Behind a welding robot's foot, all leads from the cabinet arrive at a plate of connectors. This part joins that plate to the foot and gives the leads room to turn.

- Datum: centre of the foot's flat flange, 95.5 mm above the floor; y across, z up.
- Foot side: four M5 threads at y ±86, z ±55 mm. The leads pass an opening about 130 mm wide. Above it, at y 0, z 56.5 mm, an M5 earth screw and its lug stand 6 mm out of the flange and must stay clear.
- Plate side: a 222 × 163 mm plate parallel to the flange, held by eight M5 screws at (±102, ±68), (±102, 0) and (0, ±74) mm.
- At least 80 mm between the two faces, for a 14.5 mm welding cable to bend.
- A flat gasket, 1 mm when squeezed, seals each face against fume and grinding dust.
- Load: plugs and the tug of their cables.
- 1,000 a year.

The shape is a short, wide tube with a flange at each end. Folded sheet would need welded corners and added flanges, so I cast it in A356 round one sand core and mill the two sealing faces. They lie 91 mm apart.

The outside is 236 × 177 mm, which leaves 7 mm to the floor. The side walls are 6 mm. Top and bottom are 7 mm in the middle, and draft thins them to about 4.5 mm at the sides. Both flanges are 10 mm thick, so the plate's M5 threads are two diameters long.

The screws into the foot have their heads inside the box. The rear window is therefore 188 × 132 mm: a head at y 86, z 55 lies within it and a straight key reaches it. The front opening is 140 × 142 mm, which clears the earth screw and leaves a flange for these screws on both sides.

The part in build123d (millimetres):

```python
"""Connector box. The origin is on the floor, 182 mm in front of the foot's flange: the brief's datum is at (-182, 0, 95.5), and the plate lies toward -x."""

import math
from dataclasses import dataclass
from functools import cache
from build123d import *

@dataclass(frozen=True)
class Holes:
    """Round features made from one side, such as "+Z". Spots are in the other two axes; mouth and floor lie along the side's axis."""

    name: str
    how: str  # drill, tap, ream, spot (flat floor), mill or fit (finished to size)
    side: str
    spots: list
    d: float
    mouth: float
    floor: float
    through: bool = False
    lead: float = 0  # chamfer at the mouth
    island: float = 0  # diameter of a spigot left standing


@dataclass(frozen=True)
class Flat:
    """A face milled to level between two corners, out of the stock that stands above it."""

    name: str
    side: str
    low: tuple
    high: tuple
    level: float
    stock: float = 6
    corner: float = 0


@dataclass(frozen=True)
class Keyway:
    """A round-ended slot milled from one side; its spots are the centres of its two ends."""

    name: str
    side: str
    spots: list
    d: float
    mouth: float
    floor: float


def ring(circle, count, start=0, centre=(0, 0)):
    """Spots evenly spaced on a bolt circle."""
    return [polar(circle / 2, start + 360 * k / count, centre) for k in range(count)]


def polar(radius, angle, centre=(0, 0)):
    return centre[0] + radius * math.cos(math.radians(angle)), centre[1] + radius * math.sin(math.radians(angle))


def grid(across, along, centre=(0, 0)):
    """The four corners of a rectangle, in order round it."""
    return [(centre[0] + i * across / 2, centre[1] + j * along / 2) for i, j in ((-1, -1), (1, -1), (1, 1), (-1, 1))]


PITCH = {3: 0.5, 4: 0.7, 5: 0.8, 6: 1, 8: 1.25, 10: 1.5, 12: 1.75}
TAP_RUN_OUT = 2.5  # pitches of drilled hole under a blind thread
DRAFT = 1.2
PRINT = 30  # how far cores reach into the sand
GASKET_GAP = 1
BOX_HALF, BOX_FRONT, BOX_BACK, BOX_LOW, BOX_TOP = 118, -182, -275, 7, 184
PANEL_Z = (BOX_LOW + BOX_TOP) / 2
BOX_FACE = Flat("box flange", "-X", (-BOX_HALF - 2, 0), (BOX_HALF + 2, BOX_TOP + 4), BOX_FRONT)
BOX_SCREWS = (172, 110)
BOX_TAPS = Holes("connector box threads", "tap", "-X", grid(*BOX_SCREWS, (0, PANEL_Z)), 5, BOX_FRONT, BOX_FRONT + 8.5)
BOX_WALL, BOX_FLANGE, BOX_EDGE, BOX_WINDOW, BOX_THROAT = 6, 10, 8, (188, 132), (140, 142)
BOX_ENDS = (BOX_BACK + GASKET_GAP, BOX_FRONT - GASKET_GAP)
BOX_END_FACES = [Flat("sealing face", side, BOX_FACE.low, BOX_FACE.high, level) for side, level in zip(("-X", "+X"), BOX_ENDS)]
BOX_SEATS = Holes("screw seats", "spot", "-X", BOX_TAPS.spots, 11, BOX_ENDS[1] - BOX_FLANGE - 1, BOX_ENDS[1] - BOX_FLANGE + 2)
BOX_HOLES = Holes("screw holes", "drill", "+X", BOX_TAPS.spots, 5.8, BOX_ENDS[1], BOX_SEATS.mouth, True)
PANEL_SCREWS = [*grid(204, 136), *ring(204, 2), *ring(148, 2, 90)]
PANEL_TAPS = Holes("connector plate threads", "tap", "-X", [(y, z + PANEL_Z) for y, z in PANEL_SCREWS], 5, BOX_ENDS[0], BOX_ENDS[0] + BOX_FLANGE, True)


def way_of(side):
    return 1 if side[0] == "+" else -1


def point(side, spot, level):
    """A spot at a level along the side's axis, as x, y, z."""
    place = list(spot)
    place.insert("XYZ".index(side[1]), level)
    return tuple(place)


def at(side, spot, level, turn=0):
    """The place of a piece whose z points to that side."""
    return Plane(point(side, spot, level), (0, 1, 0) if side[1] == "X" else (1, 0, 0), point(side, (0, 0), way_of(side))).location * Rot(0, 0, turn)


def over(holes, rise=0):
    """Places of screws whose heads bear a rise above the mouths of these holes."""
    return [at(holes.side, spot, holes.mouth + way_of(holes.side) * rise) for spot in holes.spots]


def outline(plane, corners):
    """A sketch through corners (u, v), each rounded by its third number."""
    with BuildSketch(plane) as sketch:
        points = [c[:2] for c in corners]
        turning = sum(a[0] * b[1] - a[1] * b[0] for a, b in zip(points, points[1:] + points[:1]))
        Polygon(*(points if turning > 0 else points[::-1]), align=None)
        for corner in corners:
            if len(corner) > 2 and corner[2]:
                fillet(sketch.vertices().sort_by_distance((*corner[:2], 0))[0], corner[2])
    return sketch.sketch


def oblong(low, high, radius=0):
    return [(low[0], low[1], radius), (high[0], low[1], radius), (high[0], high[1], radius), (low[0], high[1], radius)]


def chamfered(profile):
    """Radius and height of each point of a turned profile (diameter, height, chamfer)."""
    plain, points = [Vector(p[0] / 2, p[1]) for p in profile], []
    for k, (here, given) in enumerate(zip(plain, profile)):
        beside = (plain[k - 1], plain[(k + 1) % len(plain)])
        points += [here + (other - here).normalized() * given[2] for other in beside] if len(given) > 2 else [here]
    return [(p.X, p.Y) for p in points]


def turn(profile, place=Location(), mode=Mode.ADD):
    """Revolves a turned profile about the z of a place."""
    revolve(outline(Plane(place * Plane.XZ.location), chamfered(profile)), Axis.Z.located(place), mode=mode)


def drawn(sketch, near, far, edge=0):
    """A sketch on the parting plane XZ, drawn out with draft to y = near and y = far, with its outer edges rounded."""
    with BuildPart() as part:
        for level in (near, far):
            if level:
                extrude(sketch, -level, taper=DRAFT)
        if edge:
            fillet([e for e in part.edges() if any(level and abs(e.center().Y - level) < 0.01 for level in (near, far))], edge)
    return part.part


def rounded(sketch, amount, edge):
    """A sketch extruded, with the edges of both ends rounded."""
    with BuildPart() as part:
        extrude(sketch, amount)
        levels = part.edges().group_by(Axis((0, 0, 0), sketch.face().normal_at()))
        fillet(levels[0] + levels[-1], edge)
    return part.part


def hole_profile(holes):
    """The section of one hole, from its mouth at 0 downward."""
    depth, d, lead = abs(holes.mouth - holes.floor), holes.d, holes.lead
    if holes.island:
        return [(holes.island - 2 * lead, 0), (d, 0), (d, -depth), (holes.island, -depth), (holes.island, -lead)]
    mouth = [(0, 0), (d + 2 * lead, 0), (d, -lead)] if lead else [(0, 0), (d, 0)]
    if holes.how in ("tap", "ream") and not holes.through:
        core, beyond = pilot_hole(holes)
        return [*mouth, (d, -depth), (core, -depth), (core, -depth - beyond), (0, -depth - beyond - core / 2 * math.tan(math.radians(20)))]
    return [*mouth, (d, -depth), (0, -depth)]


def pilot_hole(holes):
    """The drill that goes before a tap or reamer, and how much deeper it goes."""
    return (holes.d - PITCH[holes.d], TAP_RUN_OUT * PITCH[holes.d]) if holes.how == "tap" else (holes.d - 0.2, 1)


def level_plane(side, level):
    return {"X": Plane.YZ, "Y": Plane.XZ, "Z": Plane.XY}[side[1]].offset(-level if side[1] == "Y" else level)


def keyway_floor(keyway):
    start, end = map(Vector, keyway.spots)
    with BuildSketch(level_plane(keyway.side, keyway.floor)) as sketch:
        with Locations((start + end) / 2):
            SlotCenterToCenter((end - start).length, keyway.d, math.degrees(math.atan2(end.Y - start.Y, end.X - start.X)))
    return sketch.sketch


def cut(*features):
    """Takes holes, seats, keyways and milled faces out of the piece being built."""
    tools = []
    for feature in features:
        outward = point(feature.side, (0, 0), way_of(feature.side))
        if isinstance(feature, Flat):
            face = outline(level_plane(feature.side, feature.level), oblong(feature.low, feature.high, feature.corner))
            tools += extrude(face, feature.stock + 0.5, outward, mode=Mode.PRIVATE).solids()
        elif isinstance(feature, Keyway):
            tools += extrude(keyway_floor(feature), abs(feature.mouth - feature.floor) + 0.5, outward, mode=Mode.PRIVATE).solids()
        else:
            tool = turned(hole_profile(feature)).solid()
            tools += [place * tool for place in over(feature)]
    if tools:
        add(tools, mode=Mode.SUBTRACT)


def turned(profile, *features):
    """A turned piece with its holes and flats."""
    with BuildPart() as part:
        turn(profile)
        cut(*features)
    return part.part


@cache
def box_casting():
    back, front = BOX_ENDS
    return drawn(outline(Plane.XZ, oblong((back - 5, BOX_LOW), (front + 5, BOX_TOP))), -BOX_HALF, BOX_HALF, BOX_EDGE)


@cache
def box_core():
    """The room between the two flanges, and the windows in them"""
    (back, front), half = BOX_ENDS, BOX_HALF - BOX_WALL
    with BuildPart() as part:
        add(rounded(outline(Plane.XZ.offset(-half), oblong((back + BOX_FLANGE, BOX_LOW + BOX_WALL + 1), (front - BOX_FLANGE, BOX_TOP - BOX_WALL - 1), 4)), 2 * half, 3.5))
        for window, end, way in ((BOX_WINDOW, back, -1), (BOX_THROAT, front, 1)):
            with BuildSketch(Plane.YZ.offset(end + way * PRINT)):
                with Locations((0, PANEL_Z)):
                    RectangleRounded(*window, 6)
            extrude(amount=-way * (PRINT + BOX_FLANGE + 1))
    return part.part


with BuildPart() as part:
    add(box_casting())
    add(box_core(), mode=Mode.SUBTRACT)
    cut(*BOX_END_FACES, BOX_HOLES, BOX_SEATS, PANEL_TAPS)

result = part.part
```
